- Closes the output end of a servo motor, carries its front bearing and shaft seal, and bolts it to the machine.
- Datum: mounting face and shaft axis; distances run rearward.
- Machine: spigot 60 j6, 2.5 high; four M5 screws on a 75 circle at 45°, put in from behind.
- Stator housing: 70 square, starts at 11.5, bore 58 H6. Eight M3 threads on a 66.5 circle, 20° either side of the horizontal and vertical axes. Its corners are cut back to 19.7 from the centre lines as far as 41, so that the M5 screws can be put in there.
- Bearing 12 x 28 x 8 lies from 8 to 16 and floats. A wave spring in front of it needs 1.5 mm.
- Seal 12 x 24 x 5 lies from 0.5 to 5.5.
- Retainer plate, 48 across, lies at 17.5; three M3 screws on a 35 circle at 90°, 210° and 330°.
- Loads: 170 N radial at the bearing, 3.3 N m.
- IP65; 400 a year.

The bearing, seal, spigot and housing register must share one axis, so this is a turning job. At 400 a year I take 6061-T6 bar: a casting would need every one of these faces turned as well.

The bearing seat is 28.01, so the outer ring can slide under its spring. A 1 mm web between 5.5 and 6.5 separates seal and spring and stops both. The register is 5 mm long and 0.03 under the housing's bore, with a groove for a 1.5 mm O-ring.

The flange plate is 7 mm thick. Behind it the corners are cut back to 19.7 mm from the centre lines, which leaves room for the M5 heads. The eight M3 heads sink 3.2 mm into the mounting face, below the surface that meets the machine. The retainer's threads run right through into the front dish, so they must be sealed with thread lock.

CAD program (FreeCAD, mm):

```python
"""Front shield."""

import math

import FreeCAD as App
import Part
from FreeCAD import Vector

FRAME, CORNER_D = 70, 87
FLANGE_T = 7
HOUSING_X = 11.5
LEAD_IN, EDGE = 0.5, 0.3
FLAT_HALF = 19.7  # the step's corners are cut back to FLAT_HALF from the centre lines
RELIEF_R = 6
SPIGOT_D, SPIGOT_H, BOLT_CIRCLE, BOLT_HOLE = 60, 2.5, 75, 5.8
DISH_D, DISH_X, DISH_R = 54, 4.5, 6
RECESS_D = DISH_D - 1
HUB_D, HUB_X, HUB_R, SEAL_D = 29, 0.5, 3, 24
SEAL_W = 5
LIP_D = 22
SCREW_CIRCLE, SCREW_ANGLE = 66.5, 20
RETAINER_CIRCLE, RETAINER_ANGLES, MOUTH_D, MOUTH_DEPTH = 35, (90, 210, 330), 4.4, 1.5
M3 = 3
M3_CLEAR = 3.4
CBORE_D = 5.9
CBORE_DEPTH = 3.2
FRONT_BORE = 58
REGISTER_L = 5
REGISTER_PLAY = 0.03
GROOVE_W = 2
GROOVE_DEPTH = 1.15
GROOVE_FROM = (REGISTER_L - GROOVE_W) / 2
FRONT_BEARING = (12, 28, 8, 17.1)
SPRING_X = 6.5
FRONT_BEARING_X = 8
FRONT_SHOULDER_X = FRONT_BEARING_X + FRONT_BEARING[2]
FLOAT_PLAY = 0.01
FLOAT = 1.5  # from the front bearing to its retainer; the four lengths that place the bearing take 0.25 of it, and heat 0.11
RETAINER_X = FRONT_SHOULDER_X + FLOAT
RETAINER_D = 48
PAD_H = RETAINER_X - HOUSING_X - REGISTER_L

AXIS = Vector(0, 0, 1)


def polar(r, angle):
    return r * math.cos(math.radians(angle)), r * math.sin(math.radians(angle))


def circle_of(d, angles):
    return [polar(d / 2, a) for a in angles]


CORNERS = circle_of(BOLT_CIRCLE, (45, 135, 225, 315))
SIDE_SCREWS = circle_of(SCREW_CIRCLE, [a + s * SCREW_ANGLE for a in (0, 180) for s in (-1, 1)])
FACE_SCREWS = SIDE_SCREWS + [(y, x) for x, y in SIDE_SCREWS]
RETAINER_SCREWS = circle_of(RETAINER_CIRCLE, RETAINER_ANGLES)


def half_section(points):
    """A face to revolve about Z, from (radius, z) corners."""
    corners = [Vector(r, 0, z) for r, z in points]
    return Part.Face(Part.makePolygon(corners + corners[:1]))


def register(bore, z, way):
    """Outline of a sealed register for that bore, from its shoulder at z to its tip."""
    r, root = (bore - REGISTER_PLAY) / 2, bore / 2 - GROOVE_DEPTH
    steps = [(r, 0), (r, GROOVE_FROM), (root, GROOVE_FROM), (root, GROOVE_FROM + GROOVE_W), (r, GROOVE_FROM + GROOVE_W),
             (r, REGISTER_L - LEAD_IN), (r - LEAD_IN, REGISTER_L)]
    return [(radius, z + way * along) for radius, along in steps]


def pad(d, z, height):
    """Outline of a round step that stands on a register's tip and ends at z."""
    return [(d / 2, z - height), (d / 2, z - EDGE), (d / 2 - EDGE, z)]


def dish_section():
    """The trough between spigot and hub; it reaches 1 mm out of the face."""
    top = -SPIGOT_H - 1
    inner, outer = HUB_D / 2, DISH_D / 2
    bulge = 1 - math.sqrt(0.5)
    a, b = Vector(inner, 0, top), Vector(outer, 0, top)
    c, d = Vector(outer, 0, DISH_X - DISH_R), Vector(outer - DISH_R, 0, DISH_X)
    e, f = Vector(inner + HUB_R, 0, DISH_X), Vector(inner, 0, DISH_X - HUB_R)
    outer_mid = Vector(outer - bulge * DISH_R, 0, DISH_X - bulge * DISH_R)
    inner_mid = Vector(inner + bulge * HUB_R, 0, DISH_X - bulge * HUB_R)
    curves = [Part.LineSegment(a, b), Part.LineSegment(b, c), Part.Arc(c, outer_mid, d),
              Part.LineSegment(d, e), Part.Arc(e, inner_mid, f), Part.LineSegment(f, a)]
    return Part.Face(Part.Wire([curve.toShape() for curve in curves]))


def front_shield_section():
    """Outside from the hub's face to the retainer's pad, and the bore from there back to the hub."""
    seat, seal = (FRONT_BEARING[1] + FLOAT_PLAY) / 2, SEAL_D / 2
    outside = [(RECESS_D / 2, HUB_X), (RECESS_D / 2, -SPIGOT_H), (SPIGOT_D / 2 - EDGE, -SPIGOT_H), (SPIGOT_D / 2, EDGE - SPIGOT_H), (SPIGOT_D / 2, 0),
               (CORNER_D / 2, 0), (CORNER_D / 2, HOUSING_X), *register(FRONT_BORE, HOUSING_X, 1), *pad(RETAINER_D, RETAINER_X, PAD_H)]
    bore = [(seat + LEAD_IN, RETAINER_X), (seat, RETAINER_X - LEAD_IN), (seat, SPRING_X), (LIP_D / 2, SPRING_X), (LIP_D / 2, HUB_X + SEAL_W),
            (seal, HUB_X + SEAL_W), (seal, HUB_X + EDGE), (seal + EDGE, HUB_X)]
    return outside + bore


def step_outline(z):
    """The step behind the flange plate; its corners are cut back for the mounting screws' heads."""
    half, flat = FRAME / 2, FLAT_HALF
    mid = flat + RELIEF_R * (1 - math.sqrt(0.5))
    a, b, c = Vector(half, EDGE - flat, z), Vector(half, flat - EDGE, z), Vector(half - EDGE, flat, z)
    d, e = Vector(flat + RELIEF_R, flat, z), Vector(flat, flat + RELIEF_R, z)
    f, g = Vector(flat, half - EDGE, z), Vector(flat - EDGE, half, z)
    quarter = [Part.LineSegment(a, b), Part.LineSegment(b, c), Part.LineSegment(c, d), Part.Arc(d, Vector(mid, mid, z), e),
               Part.LineSegment(e, f), Part.LineSegment(f, g)]
    edges = [curve.toShape().rotated(Vector(), AXIS, angle) for angle in (0, 90, 180, 270) for curve in quarter]
    return Part.Face(Part.Wire(edges))


def flat_face(shape, z):
    """The flat face of the shape that lies at z."""
    return [f for f in shape.Faces if f.BoundBox.ZLength < 0.01 and abs(f.CenterOfMass.z - z) < 0.01][0]


def drill(points, d, start, end):
    """Round cutters along Z at those points."""
    return [Part.makeCylinder(d / 2, end - start, Vector(x, y, start)) for x, y in points]


shield = half_section(front_shield_section()).revolve(Vector(), AXIS, 360)
shield = shield.common(Part.makeBox(FRAME, FRAME, 4 * RETAINER_X, Vector(-FRAME / 2, -FRAME / 2, -2 * RETAINER_X)))
shield = shield.cut(dish_section().revolve(Vector(), AXIS, 360))

# the flange plate, with its back edge broken
plate = Part.makeBox(FRAME, FRAME, FLANGE_T, Vector(-FRAME / 2, -FRAME / 2, 0))
plate = plate.common(Part.makeCylinder(CORNER_D / 2, FLANGE_T))
plate = plate.makeChamfer(EDGE, [e for e in plate.Edges if abs(e.CenterOfMass.z - FLANGE_T) < 0.01])

# all that lies beside the step and behind the plate
reliefs = Part.makeCylinder(CORNER_D, HOUSING_X, Vector(0, 0, FLANGE_T - EDGE))
reliefs = reliefs.cut(step_outline(FLANGE_T - EDGE).extrude(Vector(0, 0, HOUSING_X)))
reliefs = reliefs.cut(plate)
shield = shield.cut(reliefs).removeSplitter()

spigot, flange, hub, step = [flat_face(shield, z) for z in (-SPIGOT_H, 0, HUB_X, HOUSING_X)]
spigot_mouth = min(spigot.Edges, key=lambda e: e.Length)
shield = shield.makeChamfer(EDGE, [spigot_mouth] + flange.OuterWire.Edges + hub.OuterWire.Edges + step.OuterWire.Edges)

front, back = -SPIGOT_H - 1, RETAINER_X + 1
holes = drill(CORNERS, BOLT_HOLE, front, back)
holes += drill(FACE_SCREWS, M3_CLEAR, front, back)
holes += drill(FACE_SCREWS, CBORE_D, front, CBORE_DEPTH)
holes += drill(RETAINER_SCREWS, M3, front, back)
holes += drill(RETAINER_SCREWS, MOUTH_D, front, DISH_X + MOUTH_DEPTH)
for hole in holes:
    shield = shield.cut(hole)

result = shield.removeSplitter()
Part.show(result)
```
